A vehicle's drive unit hangs on an upright column that turns 90° each way and slides 35 mm. This part sits on the column and is what the lift pushes on; it also limits the turn and drives an angle sensor.

From the column's axis, with the unit straight:
- Column: 38.5 shoulder, then a neck 36 across with flats 33 apart and 5.1 long, then an M35 nut of 52 outside diameter.
- Lift roller: 16 × 11, from 33.4 to 44.4 behind the axis, on a crank of 17.5 throw. It meets the part about 17 to one side, takes up 650 N there, and ends in the middle with 850 N after 20 mm of lift, at any heading.
- Crank arm: face 45 behind the axis.
- Rubber-covered posts, 20 across, at 53 each side and 17 behind. They must stop the turn at 90°, at about 900 N.
- Sensor pin: upright, 6 mm, 38 ahead.
- Another moving plate's edge is 61 ahead.
- A fixed round guide, 44 across and centred 80 ahead, comes to 58 from the axis; the part passes it when lifted.

200 a year.

Since the roller must find the same surface at every heading, the part is a disc. Its radius is 44, 1 short of the crank. After 8 mm of lift the roller still stands 17 to the side, where only 7.3 mm of its length lies under the disc. With 730 N there, the line contact reaches about 680 MPa, which would dent mild steel, so I use C45: laser cut, quenched and tempered, then ground on both faces to 5.6. That is 0.5 more than the neck, so the nut clamps the disc and not the neck's end.

Bending at the nut's edge is 850 × 13 mm = 11 N m over a 71 mm chord, about 30 MPa.

A 14 mm wide lug reaches out to 56 at the front. Half its width plus the post's radius is 17, so it stops at exactly 90°. At 900 N its root sees about 47 MPa. The flats in the bore carry this torque. A 6.3 × 9 slot, long in the radial direction, takes the sensor's pin round while the disc slides along it.

The part in CadQuery (millimetres):

```python
"""Lift flange."""

import cadquery as cq

LASER_PLAY = 0.3
COLUMN_D = 40
NECK_D = 36
NECK_FLATS = 33
FLANGE_R = 44
LIFT_FLANGE_T = 5.6
LUG_W = 14
LUG_R = 56
DRIVE_PIN_R = 38
DRIVE_SLOT = (6.3, 9)

socket = (
    cq.Workplane("XY")
    .circle((NECK_D + LASER_PLAY) / 2)
    .extrude(LIFT_FLANGE_T)
    .intersect(
        cq.Workplane("XY")
        .rect(COLUMN_D, NECK_FLATS + LASER_PLAY)
        .extrude(LIFT_FLANGE_T)
    )
)

lug = (
    cq.Workplane("XY")
    .moveTo(0, -LUG_R / 2)
    .rect(LUG_W, LUG_R)
    .extrude(LIFT_FLANGE_T)
)

flange = (
    cq.Workplane("XY")
    .circle(FLANGE_R)
    .extrude(LIFT_FLANGE_T)
    .union(lug)
    .edges("|Z")
    .edges(cq.selectors.BoxSelector((-LUG_W, -LUG_R - 1, -1), (LUG_W, 0, LIFT_FLANGE_T + 1)))
    .fillet(1.5)
    .cut(socket)
)

drive_slot = (
    cq.Workplane("XY")
    .pushPoints([(0, -DRIVE_PIN_R)])
    .slot2D(DRIVE_SLOT[1], DRIVE_SLOT[0], 90)
    .extrude(LIFT_FLANGE_T)
)

result = flange.cut(drive_slot)
```
